- Endless track for one side of an underwater crawler. It grips wet tile and drives the rear wheel.
- Datum: front wheel axis, and the inner face of the wheel rims.
- Front wheel: pitch radius 66 mm, 32 grooves. Rear wheel: pitch radius 35.06 mm, 17 grooves, its axis 324.3 mm behind and 30.9 mm lower. The pitch line lies 1.5 mm outside the rims.
- Grooves: 6.6 mm wide at the mouth, about 4.2 at the floor, 2.4 deep.
- Rims reach from 0 to 32.7 mm outward. A side cover, snapped on after the track, starts at 36.6 mm and ends at 46 mm. It stands still inside the loop, about 0.8 mm clear of the band along the runs and 2.8 mm at the nose and tail.
- Both axes are fixed, and nothing else takes up slack.
- Drive torque at the front wheel: 2.7 N m, at most 6 N m.
- It goes on from outside, by hand.
- Chlorine, salt, sun, 5 to 35 °C.
- 40,000 pieces a year.

With fixed axes the track must be its own tensioner. The path is 972 mm long, so the loop is moulded about 8 mm short. In TPU of 95 Shore A its 43 x 3 mm band then pulls with 129 mm² x 0.008 x 53 MPa = 55 N in each run. At 6 N m the two runs differ by 91 N, less than their sum of 110 N, so the slack run stays just taut while the track is new. Held stretched, TPU relaxes, and may in time keep only half its pull. The two runs then sum to 55 N: enough for the 41 N of 2.7 N m, but at 6 N m the slack run goes loose by (91 - 55) N / (129 mm² x 53 MPa) x 324 mm = 1.7 mm. That lets it bow by up to √(3/8 x 324 mm x 1.7 mm) = 14 mm, so it then rubs on the cover, 0.8 mm away, until the torque falls. To climb out round the rear wheel, the teeth would need 2.2 mm x 2.95 = 6.5 mm, so they still hold.

The 972 mm hold 75 teeth at the wheels' pitch. They are 2.2 mm high and 5.4 mm wide at the root, with room in the grooves.

A lip 2.5 mm thick and 5 mm high runs in the 3.9 mm between rim and cover and keeps the track from wandering either way. It lies outboard of the rims, so the track slides on without lifting it over them. Outside are 48 cleats 3.5 mm high, each with a small groove along its top. The mould makes one endless ring, parted at the lip, with no joint to tear.

The part in CadQuery (millimetres):

```python
"""Track. Drawn free; the wheels stretch it by 0.8%. z = 0 is the inner edge, 1 mm inboard of the rims' inner face, and the mould parts at the guide lip."""

import math
import cadquery as cq

FRONT_R, WHEELBASE = 71, 324.3  # over the cleats; the wheelbase makes the track a whole number of teeth long
BAND, CLEAT, CLEATS, CLEAT_TOP, CLEAT_GROOVE = 3, 3.5, 48, 3.2, (1.1, 0.5)
TRACK_SHORT = 4  # it is moulded for axles so much closer; in 95 Shore A, each stretched run pulls with about 55 N
TRACK_WIDE = 43
TRACK_TEETH, FRONT_TEETH, REAR_TEETH, TOOTH_HIGH = 75, 32, 17, 2.2
LIP_AT, LIP_THICK, LIP_HIGH = 34, 2.5, 5  # the guide lip inside the track, from its inner edge
FRONT_PITCH_R = FRONT_R - CLEAT - BAND / 2
REAR_PITCH_R = FRONT_PITCH_R * REAR_TEETH / FRONT_TEETH
REAR_R = REAR_PITCH_R + BAND / 2 + CLEAT
CENTRES = math.hypot(WHEELBASE, FRONT_R - REAR_R)


def polar(radius, degrees, x=0):
    return x + radius * math.cos(math.radians(degrees)), radius * math.sin(math.radians(degrees))


def loop(out, z):
    """The free track's path, so far outside its pitch line; the front axle is the origin, the rear one lies on +x."""
    front, rear, tangent = FRONT_PITCH_R + out, REAR_PITCH_R + out, math.degrees(math.acos((FRONT_R - REAR_R) / (CENTRES - TRACK_SHORT)))
    a = [polar(front, angle, TRACK_SHORT / 2) for angle in (tangent, 180, -tangent)]
    b = [polar(rear, angle, CENTRES - TRACK_SHORT / 2) for angle in (-tangent, 0, tangent)]
    return (
        cq.Workplane("XY", origin=(0, 0, z))
        .moveTo(*a[0])
        .threePointArc(a[1], a[2])
        .lineTo(*b[0])
        .threePointArc(b[1], b[2])
        .close()
    )


def along_loop(count):
    """Places at even steps along the pitch line, from the nose on; their x points outward."""
    path, nose = loop(0, 0).val(), FRONT_PITCH_R * math.acos((REAR_R - FRONT_R) / (CENTRES - TRACK_SHORT))
    steps = [(nose / path.Length() + k / count) % 1 for k in range(count)]
    up = cq.Vector(0, 0, 1)
    return [cq.Location(cq.Plane(path.positionAt(s), path.tangentAt(s).cross(up), up)) for s in steps]


def tread(z, thinned=0, low=0):
    top, (wide, deep) = BAND / 2 + CLEAT - low, CLEAT_GROOVE
    flank = [(0.4, 3.6 - thinned), (top, CLEAT_TOP / 2 - thinned), (top, wide / 2)]
    points = [*[(u, -v, z) for u, v in flank], (top - deep, 0, z), *[(u, v, z) for u, v in reversed(flank)]]
    return cq.Wire.makePolygon([cq.Vector(*p) for p in points], close=True)


cleat = cq.Solid.makeLoft(
    [tread(0.6, 0.3, 1.6), tread(3), tread(TRACK_WIDE - 3), tread(TRACK_WIDE - 0.6, 0.3, 1.2)], True
)
tooth = (
    cq.Workplane("XY")
    .polyline([(-0.6, -3.1), (-0.6, 3.1), (-BAND / 2 - TOOTH_HIGH, 1.7), (-BAND / 2 - TOOTH_HIGH, -1.7)])
    .close()
    .extrude(LIP_AT + 1)
    .val()
)

band = loop(BAND / 2, 0).extrude(TRACK_WIDE).cut(loop(-BAND / 2, 0).extrude(TRACK_WIDE))
lip = loop(0, LIP_AT).extrude(LIP_THICK).cut(loop(-BAND / 2 - LIP_HIGH, LIP_AT).extrude(LIP_THICK))
cleats_and_teeth = [cleat.moved(place) for place in along_loop(CLEATS)] + [tooth.moved(place) for place in along_loop(TRACK_TEETH)]
track = band.union(lip).union(cq.Workplane("XY").newObject(cleats_and_teeth))

result = track
```
